- The right half of a mower's front guard: lower bar and a loop in front of the right track.
- Datum: machine centre on the lower bar's axis; y to the right, u up the guard's plane, which leans back 40 degrees, n forward out of it.
- At y 0 it meets the left half end to end.
- A 32 mm centre hoop stands on it at y 360. The hoop's sloping side runs from y 360, u 130 to y 205, u 280; the loop ends on that side at u 200.
- The track's outer edge is at y 665. Its front is a 168 mm radius about an axis 180 mm behind and 162 mm below the datum; stay 50 mm clear.
- Stay within y 750.
- Brush and posts. A full 2.9 kN push on the corner may bend it, as the guard is replaceable.
- 400 a year.

One continuous tube makes both bar and loop, so the exposed corner has no weld. It is S235, 32 mm like the hoop, with a 2 mm wall.

The bar runs straight to y 400, then rises to a corner at y 654, goes up to u 220 and returns to the hoop. Its outside reaches y 670, just past the track's edge. The loop also tilts back by up to 25 mm, and stays more than 50 mm from the track.

All three bends have a 64 mm radius, twice the diameter, so one bending die does them. The end at the hoop is coped with a 33 mm hole saw to sit on the 32 mm tube. The end at the centre is cut square for the butt weld.

A full push on the corner gives roughly 2,900 x 300 / 2 / 1,330 = 330 MPa, above yield. The corner then bends, which the brief allows.

The part in FreeCAD (millimetres):

```python
"""Right wing. x runs to the left, so the wing lies at minus x: the brief's y is -x here, its u is y and its n is z."""

import math

import FreeCAD as App
import Part
from FreeCAD import Vector

SIDES = (-1, 1)  # right, left
TUBE_D, TUBE_WALL, TUBE_BEND, COPE_D = 32, 2, 64, 33
WING_Y, WING_ROOT, WING_U = 654, 400, 200
WING_LOW, WING_HIGH = (56, -9), (224, -29)  # u and n of its two corners
HOOP_Y, HOOP_KNEE, HOOP_TOP_Y, HOOP_U = 360, 130, 205, 280
JUNCTION_Y = HOOP_Y - (HOOP_Y - HOOP_TOP_Y) * (WING_U - HOOP_KNEE) / (HOOP_U - HOOP_KNEE)
WING_PATH = [(0, 0, 0), (WING_ROOT, 0, 0), (WING_Y, *WING_LOW), (WING_Y, *WING_HIGH), (JUNCTION_Y, WING_U, 0)]  # the left one
SLANTS = [(s * (HOOP_TOP_Y - HOOP_Y), HOOP_U - HOOP_KNEE, 0) for s in SIDES]  # the ways of the hoop's slanted runs
COPE_L = 120


def copes(path, meets):
    """The axes of the hole saw, set so that each saddle touches its tube at the bottom."""
    ends = [(Vector(*path[k]), Vector(*path[k]) - Vector(*path[i]), Vector(*way).normalize()) for k, i, way in zip((0, -1), (1, -2), meets) if way]
    return [(end + (out - way * out.dot(way)).normalize() * ((COPE_D - TUBE_D) / 2), way) for end, out, way in ends]


def fillet_polyline(path, radius):
    points = [Vector(*p) for p in path]
    edges = []
    start = points[0]
    for before, corner, after in zip(points, points[1:], points[2:]):
        back = (before - corner).normalize()
        ahead = (after - corner).normalize()
        half = back.getAngle(ahead) / 2
        setback = radius / math.tan(half)
        arc_start = corner + back * setback
        arc_mid = corner + (back + ahead).normalize() * (radius / math.sin(half) - radius)
        arc_end = corner + ahead * setback
        edges.append(Part.LineSegment(start, arc_start).toShape())
        edges.append(Part.Arc(arc_start, arc_mid, arc_end).toShape())
        start = arc_end
    edges.append(Part.LineSegment(start, points[-1]).toShape())
    return Part.Wire(edges)


def bent_tube(path, meets):
    """meets: at each end the way of the tube that it is coped to."""
    axis = fillet_polyline(path, TUBE_BEND)
    start = Vector(*path[0])
    way_in = Vector(*path[1]) - start
    outside, bore = [
        axis.makePipeShell([Part.Wire([Part.makeCircle(r, start, way_in)])], True, False)
        for r in (TUBE_D / 2, TUBE_D / 2 - TUBE_WALL)
    ]
    tube = outside.cut(bore)
    for point, way in copes(path, meets):
        tube = tube.cut(Part.makeCylinder(COPE_D / 2, COPE_L, point - way * (COPE_L / 2), way))
    return tube


def make_left_wing():
    return bent_tube(WING_PATH, (None, SLANTS[1]))


wing = make_left_wing().mirror(Vector(0, 0, 0), Vector(1, 0, 0))

result = wing
Part.show(result)
```
